A robot's camera head carries a zoom camera in a pod on its right side, which tilts with a cross shaft. From the shaft's axis and the head's middle: the head's side is 50 mm out. The shaft ends in a hub with a flange 38 mm across, 35 over two flats, from 51 to 53 mm out, and a 26 mm spigot behind it. The camera is 35 mm wide, 34 high and 66 long, centred 81 mm out at axis height. It is screwed to a 3 mm rear lid whose inner face lies 50 mm behind the axis, and its 30 mm lens ends 82 mm ahead of that face. The pod also holds a 37 x 2 mm glass window and two 12 mm lamps, and must take 100 N from above. It works in rain; 100 a year.

The pod is a closed box with seats on three sides, so it is printed in PA12 powder, which needs no mould at 100 a year, and painted.

Its body is 88 mm long and runs from 51 to 112 mm out, which leaves 1 mm to the head. Walls are 3 mm thick, thinning to about 2.2 where the outside tapers toward the front, and the front is 5, so that the window and both lamps can sit in recesses 3 mm deep, with 0.3 mm of play for the print. The lens ends 6 mm behind the front's face.

The hub's flange is bonded into a 2 mm recess whose two flats stop the pod from turning. A boss thickens the wall behind it. A push of 100 N acts 28 mm from that bond: 2.8 N m, about 0.7 MPa at the flange's edge. Three bosses at the rear take M3 inserts for the lid. Grooves and dimples on the outside are shallow, 1 mm at most.

CAD program (CadQuery, mm):

```python
"""Zoom pod."""

import cadquery as cq

POD_X, POD_Y, POD_CORNER, POD_LID = (-53, 38), 81, 6, 3
ZOOM_POD = [(-51, 34), (-105, 34), (-112, 27), (-112, -22), (-82, -35), (-51, -24)]
ZOOM_WINDOW, POD_LAMPS, POD_LAMP_D, PRINT_PLAY = 37, [(-99, 23), (-63, 23)], 12, 0.3
POD_VENTS = [(4, 36), (-3, 42)]  # height and length of the two grooves in the zoom pod's side; 2 of each length runs out behind the rear face
POD_DIMPLES, POD_DIMPLE = [(6, 11), (-8, 19)], (6, 1)  # in the zoom pod's lower bevel: x, and the way down it; diameter, depth
POD_SEAM = (10, 0.8, 0.5)  # behind the zoom pod's front: place, width, depth
ZOOM_LID_SCREWS = [(-104, 25), (-58, 27), (-82, -27)]
POD_HUB_R = 12
POD_FLANGE = (19, 51, 53)
POD_FLATS = 35
POD_HUB_OUT = [(POD_HUB_R - 0.5, 42), (POD_HUB_R, 42.5), (POD_HUB_R, POD_FLANGE[1]), POD_FLANGE[:2], POD_FLANGE[::2], (13, POD_FLANGE[2]), (13, 54.5), (12.5, 55)]


def pod_section(points, x, inset=0):
    wire = cq.Wire.makePolygon([cq.Vector(x, y, z) for y, z in points], close=True)
    if inset:
        wire = wire.offset2D(-inset, "intersection")[0]
    face = cq.Face.makeFromWires(wire)
    return face.fillet2D(POD_CORNER - inset, face.Vertices())


def pod_prism(points, x, length, inset=0):
    section = pod_section(points, x, inset)
    return cq.Workplane(obj=cq.Solid.extrudeLinear(section, cq.Vector(length, 0, 0)))


points = ZOOM_POD
screws = ZOOM_LID_SCREWS

rear, front = POD_X[0] + POD_LID, POD_X[1]
(flange, mouth, floor), (behind, seam, deep) = POD_FLANGE, POD_SEAM
groove_round = pod_prism(points, front - behind - seam, seam, -1).cut(
    pod_prism(points, front - behind - seam, seam, deep)
)

sections = [pod_section(points, rear), pod_section(points, front - 10), pod_section(points, front, 1.5)]
pod = cq.Workplane(obj=cq.Solid.makeLoft([s.outerWire() for s in sections], True))
pod = pod.cut(pod_prism(points, rear, front - rear - 5, 3))

rear_plane = cq.Workplane("YZ", origin=(rear, 0, 0))
pod = pod.union(rear_plane.pushPoints(screws).circle(5.2).extrude(10))
pod = pod.cut(rear_plane.pushPoints(screws).circle(2).extrude(8))  # for M3 inserts

# XZ looks along -y, out of the hub and into the pod
pod = pod.union(
    cq.Workplane("XZ", origin=(0, -floor, 0)).circle(flange + 2).extrude(POD_HUB_OUT[-1][1] - floor)
)
pod = pod.cut(
    cq.Workplane("XZ", origin=(0, -mouth, 0)).circle(POD_HUB_OUT[-2][0] + PRINT_PLAY).extrude(5, both=True)
)
flange_seat = (
    cq.Workplane("XZ", origin=(0, -mouth, 0))
    .circle(flange + PRINT_PLAY)
    .extrude(floor - mouth)
    .intersect(cq.Workplane("XY", origin=(0, -mouth, 0)).box(3 * flange, 10, POD_FLATS + PRINT_PLAY))
)
pod = pod.cut(flange_seat)

front_plane = cq.Workplane("YZ", origin=(front, 0, 0))
pod = (
    pod.copyWorkplane(front_plane)
    .pushPoints([(-POD_Y, 0)])
    .cboreHole(ZOOM_WINDOW - 4, ZOOM_WINDOW + 2 * PRINT_PLAY, 3, 6)
)
pod = pod.cut(groove_round)
pod = (
    pod.copyWorkplane(front_plane)
    .pushPoints(POD_LAMPS)
    .cboreHole(POD_LAMP_D - 2 + 2 * PRINT_PLAY, POD_LAMP_D + 2 * PRINT_PLAY, 3, 6)
)
for z, length in POD_VENTS:
    pod = pod.cut(cq.Workplane("XY", origin=(rear + length / 2 - 2, points[2][0], z)).box(length, 2, 3))

edge, keel = cq.Vector(0, *points[3]), cq.Vector(0, *points[4])
down = (keel - edge).normalized()
bevel = cq.Workplane(cq.Plane(edge, cq.Vector(1, 0, 0), down.cross(cq.Vector(1, 0, 0))))
pod = (
    pod.copyWorkplane(bevel)
    .pushPoints([(x, -far) for x, far in POD_DIMPLES])
    .hole(POD_DIMPLE[0], POD_DIMPLE[1])
)

result = pod
```
